We need the feet on which a small satellite sits in its ejector, 12 a year. Take the middle of the foot as datum. Above it is the flat underside of an aluminium base, with two M3 tapped holes, 9 mm deep, at 9.5 mm to each side along the rim. The rim's edge is 4.5 mm outboard of that row, and nothing may stand past it. Along the rim there are 30 mm free each way. The ejector's seat plane is 8 mm below the base. There a 90° cone, 7 mm across, centres the foot and takes the shear, and in four feet of every six an M4 release bolt comes up through it. Allow for 1.3 kN of pull on that bolt at launch, and -30 to 60 °C.

The foot is a short beam: the bolt pulls at its middle and two screws hold it 19 mm apart. I mill it from 6061 bar, 42 × 9 × 8 mm. The 9 mm width brings it flush with the rim's edge, and the 8 mm height sets the seat plane.

The M4 hole runs right through, with a 90° seat 7 mm across at its mouth. That leaves 6.5 mm of thread. At mid-span the moment is 1,300 × 19/4 = 6.2 N m. Leaving out the 1.5 mm that the cone takes, the section is 5 mm wide and 6.5 mm high, so the stress is about 175 MPa, below the alloy's yield of some 275 MPa.

The M3 heads must stay clear of the seat plane, so they sink into 6 mm counterbores, 4 mm deep. This leaves 4 mm under each head, and 1.5 mm of wall beside it.

CAD program (FreeCAD, mm):

```python
"""Foot. Seats on a cone of the ejector; z = 0 lies on the base, and z runs down to the seat plane. Four feet of every six take its release bolts, 1.3 kN each at 24 g."""

import FreeCAD as App
import Part
from FreeCAD import Vector

CLEAR = {2: 2.2, 3: 3.4, 4: 4.5}
SOCKET_D = 6
LUG_W = 9
LUG_CORNER = 1
FOOT_L = 42
FOOT_H = 8
FOOT_SCREW = 9.5
FOOT_BOLT, FOOT_CONE = 4, 7  # M4 and a 90 degree seat for the ejector's release bolts and shear cones

foot = Part.makeBox(FOOT_L, LUG_W, FOOT_H, Vector(-FOOT_L / 2, -LUG_W / 2, 0))
corners = [e for e in foot.Edges if e.BoundBox.ZLength > FOOT_H / 2]
foot = foot.makeFillet(LUG_CORNER, corners)

holes = []
for x in (-FOOT_SCREW, FOOT_SCREW):
    holes.append(Part.makeCylinder(CLEAR[3] / 2, FOOT_H, Vector(x, 0, 0)))
    holes.append(Part.makeCylinder(SOCKET_D / 2, FOOT_H / 2, Vector(x, 0, FOOT_H / 2)))

cone_h = (FOOT_CONE - FOOT_BOLT) / 2
holes.append(Part.makeCylinder(FOOT_BOLT / 2, FOOT_H))
holes.append(Part.makeCone(FOOT_BOLT / 2, FOOT_CONE / 2, cone_h, Vector(0, 0, FOOT_H - cone_h)))

for hole in holes:
    foot = foot.cut(hole)

result = foot.removeSplitter()
Part.show(result)
```
